Please settle the load-bearing layer of a small seat on which patients of up to 100 kg are raised to standing.

It lies on a flat plywood board: 316 mm long, 250 mm wide at the rear and 180 mm at the front, with 38 mm corners. The board's top is 378 mm above the floor. Four nut flanges stand 1.3 mm proud of it. Over your layer come a soft layer of 10 mm, set in by 10 mm all round, and a 1 mm cover that is pulled down over everything and fixed under the board.

The finished seat may be no higher than 415 mm, or short patients' feet hang. There is one upholsterer for 200 machines a year, and no money for moulds.

Above the board there is room for 415 − 378 − 11 = 26 mm. I use 20 mm of firm foam: the seat then ends at 409 mm, and the nut flanges are well buried.

The patient's 1,000 N on about 66,700 mm² is a mean of 15 kPa, with more under the seat bones. That asks for a firm grade, and leaves comfort to the soft layer above. How far it sinks is to be tried with a heavy sitter.

The outline follows the board exactly, narrow at the front where the thighs part. The sides are cut square through the sheet. The set-in layer above already gives the cover its rounded edge, so there is no bevel to trim. It needs no mould, and any piece can be cut round a template from flat sheet.

The part in CadQuery (millimetres):

```python
"""Seat foam."""

import cadquery as cq

SEAT_L, SEAT_REAR_W, SEAT_FRONT_W, SEAT_R = 316, 250, 180, 38
FOAM_T = 20

rear, front, half = SEAT_REAR_W / 2, SEAT_FRONT_W / 2, SEAT_L / 2

foam = (
    cq.Workplane("XY")
    .polyline([(-rear, -half), (rear, -half), (front, half), (-front, half)])
    .close()
    .extrude(FOAM_T)
    .edges("|Z")
    .fillet(SEAT_R)
)

result = foam
```
